Service staff reach a robot's zeroing gauge and an oil drain through an opening in its connector panel. Between visits this part covers the opening.

- Opening: 78 mm wide, 76 mm high, in a 3 mm steel panel that may be tapped.
- Free space round it, from its centre: 61 mm to the left, 85 to the right, 50 up and 51 down. Sockets and the panel's edge lie beyond.
- Nothing may reach more than 5 mm behind the panel.
- Paper dust must be kept out. Cables brush against the front.
- It is opened with a hand tool, and all its fixings must be reachable from the front.
- Sixty robots a year, one cover each.

Everything has to be done from the front, so the cover lies on the panel and its screws go into threads in the panel itself.

It measures 106 x 96 mm. That overlaps the opening by 14 mm at the sides and 10 mm above and below, and stays inside the free space on all four sides.

Four 5.5 mm holes for M5 screws stand 92 mm apart across and 72 mm up. They sit in the side overlap, 7 mm outside the opening, because that is where there is more metal. Screws 8 mm long pass through cover and panel and end 2 mm behind it.

The plate is 3 mm S235, the same sheet thickness as the panel. It is laser-cut with 4 mm corners, tumbled so that it does not scrape the cables, and powder coated. A hinge would fit on the right, where 32 mm stay free, but it would add a part, and the cover would still need a screw to keep it shut.

The model, in build123d:

```python
"""Hatch cover."""

from build123d import *

CLEARANCE = {3: 3.4, 4: 4.5, 5: 5.5, 6: 6.6, 8: 9, 10: 11, 12: 13.5, 16: 17.5, 24: 25}
EDGE_BREAK = 0.4  # on cut edges that a hand meets
PANEL_T = 3
HATCH = (106, 96)
HATCH_SCREWS = (92, 72)


def grid_of(xs, ys, z=0):
    return [Pos(x, y, z) for x in xs for y in ys]


def both(span):
    return -span / 2, span / 2


def outline(points, r=0):
    face = Face(Wire.make_polygon([(*p, 0) for p in points]))
    face = face if face.normal_at().Z > 0 else Face(Wire.make_polygon([(*p, 0) for p in reversed(points)]))
    return face.fillet_2d(r, face.vertices()) if r else face


def oblong(x0, x1, y0, y1, r=0):
    return outline([(x0, y0), (x1, y0), (x1, y1), (x0, y1)], r)


def prism(face, z0, z1):
    return Solid.extrude(Pos(0, 0, z0) * face, (0, 0, z1 - z0))


def drilled(table):
    """The cutters of a table of (hole, places)."""
    return [place * hole.tool() for hole, places in table for place in places]


def folded(web, flanges, t):
    """Web, bends and legs of a sheet that is bent with an inner radius of one thickness."""
    solids = [prism(web, 0, t)]
    for f in flanges:
        hinge = Axis((0, 0, 2 * t if f.up else -t), (1 if f.up else -1, 0, 0))
        bend = Solid.revolve(Plane.XZ * oblong(*both(f.width), 0, t), 90, hinge)
        solids += [f.frame * bend, f.frame * prism(f.leg, 0, t).rotate(hinge, 90)]
    return solids


def pierced(face, *holes):
    """The face less round holes, given as (diameter, points)."""
    return face.cut(*[Pos(*p) * Face(Wire.make_circle(d / 2)) for d, points in holes for p in points]).faces()[0]


def flat_of(places):
    return [(p.position.X, p.position.Y) for p in places]


def rims(plate, levels):
    """The outer edges of a flat plate's faces at these heights."""
    return [edge for z in levels for face in plate.faces().filter_by(Axis.Z) if abs(face.center().Z - z) < EDGE_BREAK for edge in face.outer_wire().edges()]


HATCH_FEET = grid_of(*map(both, HATCH_SCREWS), PANEL_T)
HATCH_COVER = pierced(oblong(*both(HATCH[0]), *both(HATCH[1]), 4), (CLEARANCE[5], flat_of(HATCH_FEET)))
face = HATCH_COVER
t = PANEL_T
holes = ()
flanges = ()
broken = ()

with BuildPart() as plate:
    add(folded(face, flanges, t))
    if broken:
        chamfer(rims(plate, broken), EDGE_BREAK)
    if holes:
        add(drilled(holes), mode=Mode.SUBTRACT)

result = plate.part
```
